- Lets a read-write slider pitch and roll freely while a spring beam presses on it.
- Datum: the tip of the beam's round dimple, x toward the beam's free end.
- The beam's underside is 0.055 mm above the datum and slopes by 0.2°. It is flat for welding from x -5 to -3.6.
- The slider, 0.9 mm long, 0.7 mm wide and 0.18 mm thick, is glued on centrally under the dimple and must lie parallel to the disk.
- The disk's face is 0.248 mm below the datum.
- Tilting should take only a few mN mm per degree, while the slider can't shift sideways or turn.
- Clean chamber, 5 to 55 °C.
- 12,000,000 pieces a year.

Slider and air film leave under 0.07 mm of height, so the gimbal is a single 0.05 mm leaf of 301 spring steel, etched and lightly bent; shearing would twist legs as narrow as it needs. That leaves the slider about 0.02 mm above the disk until the beam presses it down to its film.

The root, 1.5 mm wide, is welded to the beam. From it two outriggers, 0.1 mm wide, run 4.4 mm past the slider to a cross bar. A tongue 1.35 × 0.8 mm points back from that bar under the dimple and carries the slider.

Together the outriggers have EI/L = 190,000 × (0.2 × 0.05³ / 12) / 4.4 = 0.09 N mm. The dimple holds the tongue 0.8 mm short of their ends, so in pitch they give 4 - 12 × 0.8 / 4.4 + 12 × (0.8 / 4.4)² = 2.2 times that: 0.20 N mm per radian, or 3.5 mN mm per degree, which is still only a few. Sideways they are deeper than they are thick, so they hold the slider in line.

Two slight bends bring the tongue down to the dimple's tip and parallel to the disk. A 0.6 mm hole in the root locates the part.

The part in CadQuery (millimetres):

```python
"""Flexure. The gimbal: its tongue lies parallel to the disk, and lets the slider pitch and roll on the dimple at a few mN mm a degree.

The origin is the middle of the beam's mounting hole, at its underside; the dimple's tip lies at x 9.5, z -0.077."""

import math

import cadquery as cq

HEAD_R = 35
SWAGE_R = 25.5
HINGE_X, BEAM_SLOPE = 3.3, 0.2  # leaves the slider 0.02 over the disk for an air film of some nanometres
DIMPLE_H = 0.055
FLEXURE_T, FLEXURE_W, FLEXURE_X, FLEXURE_BENDS, OUTRIGGER_W, GIMBAL_TONGUE = 0.05, 1.5, (4.5, 10.6), (6.6, 10.3), 0.1, (1.35, 0.8)


def loaded_z(x):
    return -(x - HINGE_X) * math.sin(math.radians(BEAM_SLOPE))


HEAD_X = HEAD_R - SWAGE_R
GIMBAL_Z = loaded_z(HEAD_X) - DIMPLE_H
FLEXURE_FACE = [(x, loaded_z(x)) for x in (FLEXURE_X[0], FLEXURE_BENDS[0])] + [(FLEXURE_BENDS[1], GIMBAL_Z), (FLEXURE_X[1], GIMBAL_Z)]


def flexure_plan():
    """From the root, two outriggers run past the slider to a cross bar, from which the tongue points back under the dimple."""
    outline = (
        cq.Workplane("XY", origin=((FLEXURE_X[0] + FLEXURE_X[1]) / 2, 0, 0))
        .box(FLEXURE_X[1] - FLEXURE_X[0], FLEXURE_W, 2)
        .edges("|Z")
        .fillet(0.1)
    )
    window = cq.Workplane("XY", origin=(FLEXURE_BENDS[1] - 4.4 / 2, 0, 0)).box(4.4, FLEXURE_W - 2 * OUTRIGGER_W, 4)
    hole = cq.Workplane("XY", origin=(FLEXURE_X[0] + 0.7, 0, 0)).circle(0.3).extrude(2, both=True)
    return outline.cut(window).cut(hole)


tongue = cq.Workplane(
    "XY", origin=(FLEXURE_BENDS[1] - GIMBAL_TONGUE[0] / 2, 0, GIMBAL_Z - FLEXURE_T / 2)
).box(*GIMBAL_TONGUE, FLEXURE_T)

flexure = (
    cq.Workplane("XZ")
    .polyline([(x, z - FLEXURE_T) for x, z in FLEXURE_FACE] + FLEXURE_FACE[::-1])
    .close()
    .extrude(FLEXURE_W, both=True)
    .intersect(flexure_plan())
    .union(tongue)
)

result = flexure
```
